At the top of a toy robot's track loop a free-running wheel turns the belt back down. Please design it.

Interfaces, from the wheel's centre:
1. Two brass bushes, 7.8 mm outside and 4.1 mm long each, are clamped end to end on the axle and stand still. The wheel turns on them. Their 10 mm flanges close both ends, 8.2 mm apart.
2. The belt has inner teeth 0.5 mm high and 8 mm wide, and needs 62 teeth at 39.6 mm over the tips.
3. Guide lugs pass on both sides, 8.6 mm apart.

The belt presses on it with about 15 N at most, at 290 rpm. There is no lubrication, and classroom dust gets in. As a piece of a construction range, it should also accept M4 screws on an 8 mm grid. We need 40,000 a year.

The wheel is its own bearing, so the material has to run dry on brass: acetal, moulded with its teeth.

The bore is 8 mm, 0.2 mm over the bushes, and the wheel is 8 mm wide between flanges 8.2 mm apart. It therefore stays free when the axle is tightened. Both mouths have a 0.5 mm chamfer to lead the bushes in. Bearing pressure on the 7 mm between them is only 15 / (7.8 × 7) = 0.27 MPa.

The same 8 mm width leaves 0.3 mm to each row of lugs. Teeth are 0.7 mm deep, clear of the belt's 0.5 mm.

Pockets 3 mm deep on both faces leave a 2 mm web, a 2 mm rim, a hub ring 11 mm across and a ring round each of twelve 4.2 mm grid holes. Even walls cool evenly and keep the rim round. The four outermost holes come within 1.0 mm of the tooth roots. That is the thinnest place, accepted to keep the grid.

CAD program (FreeCAD, mm):

```python
"""Small idler."""

import FreeCAD as App
import Part
from FreeCAD import Vector
from math import atan2, cos, degrees, radians, sin, sqrt

SIDES = (1, -1)
GRID = 8
HOLE = 4.2
TOOTH_DEPTH = 0.7
SMALL_TEETH = 62
SMALL_R = 19.8
WHEEL_W = 8
WHEEL_WEB = 2
WHEEL_RIM = 2
WHEEL_BOSS = 8.3
WHEEL_BORE = 8
LEAD_IN = 0.5
POCKET_FILLET = 0.4


def polar(r, angle):
    return Vector(r * cos(radians(angle)), r * sin(radians(angle)), 0)


def wheel_holes(reach):
    return [(i * GRID, j * GRID) for i in range(-reach, reach + 1) for j in range(-reach, reach + 1) if 0 < abs(i) + abs(j) <= reach]


def pocket_face(circles):
    """A pocket bounded by circles (x, y, r), counterclockwise, with round corners.

    The pocket lies outside each circle, or inside it where r is negative.
    """
    f = POCKET_FILLET
    count = len(circles)
    corners = []
    for k in range(count):
        x1, y1, r1 = circles[k]
        x2, y2, r2 = circles[(k + 1) % count]
        c1, c2 = Vector(x1, y1, 0), Vector(x2, y2, 0)
        q1, q2 = r1 + f, r2 + f
        d = (c2 - c1).Length
        along = (c2 - c1) * (1 / d)
        left = Vector(-along.y, along.x, 0)
        a = (q1**2 - q2**2 + d**2) / (2 * d)
        h = sqrt(q1**2 - a**2)
        if q1 * q2 < 0:
            h = -h
        centre = c1 + along * a + left * h
        start = c1 + (centre - c1) * (r1 / q1)
        end = c2 + (centre - c2) * (r2 / q2)
        bulge = (start - centre) + (end - centre)
        middle = centre + bulge * (f / bulge.Length)
        corners.append((start, middle, end))

    edges = []
    for k, (x, y, r) in enumerate(circles):
        c = Vector(x, y, 0)
        p = corners[k - 1][2]
        q = corners[k][0]
        a0 = degrees(atan2(p.y - y, p.x - x))
        a1 = degrees(atan2(q.y - y, q.x - x))
        turn = -1 if r > 0 else 1
        sweep = (turn * (a1 - a0)) % 360
        middle = c + polar(abs(r), a0 + turn * sweep / 2)
        edges.append(Part.Arc(p, middle, q).toShape())
        edges.append(Part.Arc(*corners[k]).toShape())
    return Part.Face(Part.Wire(edges))


def wheel_disc(teeth, radius, hub_d):
    """A toothed rim on a thin web, with a ring round each grid hole."""
    step = 360 / teeth
    flanks = ((radius, -0.14), (radius, 0.14), (radius - TOOTH_DEPTH, 0.32), (radius - TOOTH_DEPTH, 0.68))
    points = [polar(r, (k + f) * step) for k in range(teeth) for r, f in flanks]
    outline = Part.Face(Part.makePolygon(points + [points[0]]))
    outline.translate(Vector(0, 0, -WHEEL_W / 2))
    disc = outline.extrude(Vector(0, 0, WHEEL_W))

    cutters = [Part.makeCylinder(HOLE / 2, WHEEL_W + 2, Vector(x, y, -WHEEL_W / 2 - 1)) for x, y in wheel_holes(2)]

    # one quarter of the web has a pocket by the hub and one by the rim
    boss = WHEEL_BOSS / 2
    rim = radius - TOOTH_DEPTH - WHEEL_RIM
    inner = pocket_face([(0, 0, hub_d / 2), (GRID, 0, boss), (GRID, GRID, boss), (0, GRID, boss)])
    outer = pocket_face([
        (2 * GRID, 0, boss),
        (0, 0, -rim),
        (0, 2 * GRID, boss),
        (0, GRID, boss),
        (GRID, GRID, boss),
        (GRID, 0, boss),
    ])
    for s in SIDES:
        for face in (inner, outer):
            pocket = face.translated(Vector(0, 0, s * WHEEL_WEB / 2)).extrude(Vector(0, 0, s * WHEEL_W))
            for quarter in range(4):
                cutters.append(pocket.rotated(Vector(0, 0, 0), Vector(0, 0, 1), quarter * 90))
    return disc.cut(cutters)


def idler(teeth, radius):
    wheel = wheel_disc(teeth, radius, WHEEL_BORE + 3)
    wheel = wheel.cut(Part.makeCylinder(WHEEL_BORE / 2, WHEEL_W + 2, Vector(0, 0, -WHEEL_W / 2 - 1)))
    bore_edges = [e for e in wheel.Edges if isinstance(e.Curve, Part.Circle) and abs(e.Curve.Radius - WHEEL_BORE / 2) < 0.01 and e.isClosed()]
    return wheel.makeChamfer(LEAD_IN, bore_edges)


result = idler(SMALL_TEETH, SMALL_R)
Part.show(result)
```
